A pneumatic vacuum valve needs a rod between its air piston and its stem, 400 a year, to carry 0.55 MPa × 3,117 mm² = 1,710 N in push and almost as much in pull over a 33.4 mm stroke. Measured from the stem's end face, the piston's face lies at 84.5 mm; the stem has a 9 mm bore 8 mm deep with M8 thread below it to 24 mm, and the piston has a 9 mm bore 3.5 mm deep, M8 thread to 12.5 mm and room for a thin nut and the rod's end up to 18 mm. With the valve open, a 12 mm guide bush spans 22 to 34 mm from the same datum and an O-ring with a seated bore of 11.3 mm lies at 37.5 mm; both are slid on from the piston's end, and the rod between them and the stem stands in room air.

The rod has to run in a bush and a rubber seal, and pass 1,710 N through two M8 joints. I turn it from 304 bar and passivate it, so the running surface resists rust without a plating.

The shaft is 11.96 mm, for a sliding fit in the bush. Each end tapers at 15° over 2 mm to 10.9 mm. That is smaller than the seated O-ring, so the ring rides up the taper without being cut.

The flat left on each shoulder, from 9 to 10.6 mm, takes the push at about 70 MPa. Pilots of 8.96 mm keep stem, rod and piston in line, which the threads alone would not do. Reliefs of 6.2 mm let the shoulders seat; the air's pull there is at most 1,710 / 30.2 = 57 MPa.

A 4 mm hexagon socket in the piston end takes a key, which screws the rod in and holds it against the nut without gripping the running surface.

The part in CadQuery (millimetres):

```python
"""Piston rod."""

from math import cos, radians, tan
import cadquery as cq

EDGE_BREAK = 0.5
PISTON_PILOT_D = 9
PISTON_PILOT_L = 3
ROD_D, ROD_L, ROD_PILOT_D, ROD_PILOT_L = 12, 84.5, 9, 8
ROD_LEAD_L, ROD_LEAD_ANGLE, ROD_LEAD_R, ROD_TIP_R = 2, 15, 2, 0.2  # at each end a lead-in for the rod's O-ring, to ISO 3601-2, its edges rounded
ROD_LEAD_D = ROD_D - 2 * ROD_LEAD_L * tan(radians(ROD_LEAD_ANGLE))
M8 = 8
M8_RELIEF_D = 6.2
M8_RELIEF_L = 2.5
ROD_THREAD_LOW = 13
ROD_THREAD_TOP = 17.5
ROD_KEY, ROD_KEY_L, ROD_KEY_HOLE_D, ROD_KEY_HOLE_L = 4, 4, 4.1, 5.5  # a hexagon key turns the rod in, and holds it for the piston's nut
PLAY = 0.04


def barrel(d, z0, z1):
    """A cylinder along z."""
    return cq.Workplane("XY", origin=(0, 0, z0)).circle(d / 2).extrude(z1 - z0)


rod_r, lead_r = (ROD_D - PLAY) / 2, (ROD_LEAD_D - PLAY) / 2
low, top = -ROD_PILOT_L - ROD_THREAD_LOW, ROD_L + ROD_THREAD_TOP

rod = (
    cq.Workplane("XZ")
    .polyline([
        (0, 0),
        (lead_r, 0),
        (rod_r, ROD_LEAD_L),
        (rod_r, ROD_L - ROD_LEAD_L),
        (lead_r, ROD_L),
        (0, ROD_L),
    ])
    .close()
    .revolve(360, (0, 0, 0), (0, 1, 0))
    .edges(cq.selectors.RadiusNthSelector(-1))
    .fillet(ROD_LEAD_R)
    .faces("<Z or >Z")
    .edges()
    .fillet(ROD_TIP_R)
)

rod_pilot = barrel(ROD_PILOT_D - PLAY, -ROD_PILOT_L + EDGE_BREAK, 0).faces("<Z").chamfer(EDGE_BREAK)
low_thread = barrel(M8, low, -ROD_PILOT_L + EDGE_BREAK - M8_RELIEF_L).faces("<Z").chamfer(0.8)
top_thread = barrel(M8, ROD_L + PISTON_PILOT_L + M8_RELIEF_L, top).faces(">Z").chamfer(0.8)
key = (
    cq.Workplane("XY", origin=(0, 0, top))
    .polygon(6, ROD_KEY / cos(radians(30)))
    .extrude(-ROD_KEY_L)
)

result = (
    rod.union(rod_pilot)
    .union(barrel(M8_RELIEF_D, low, top))
    .union(low_thread)
    .union(barrel(PISTON_PILOT_D - PLAY, ROD_L, ROD_L + PISTON_PILOT_L))
    .union(top_thread)
    .cut(barrel(ROD_KEY_HOLE_D, top - ROD_KEY_HOLE_L, top))
    .cut(key)
)
```
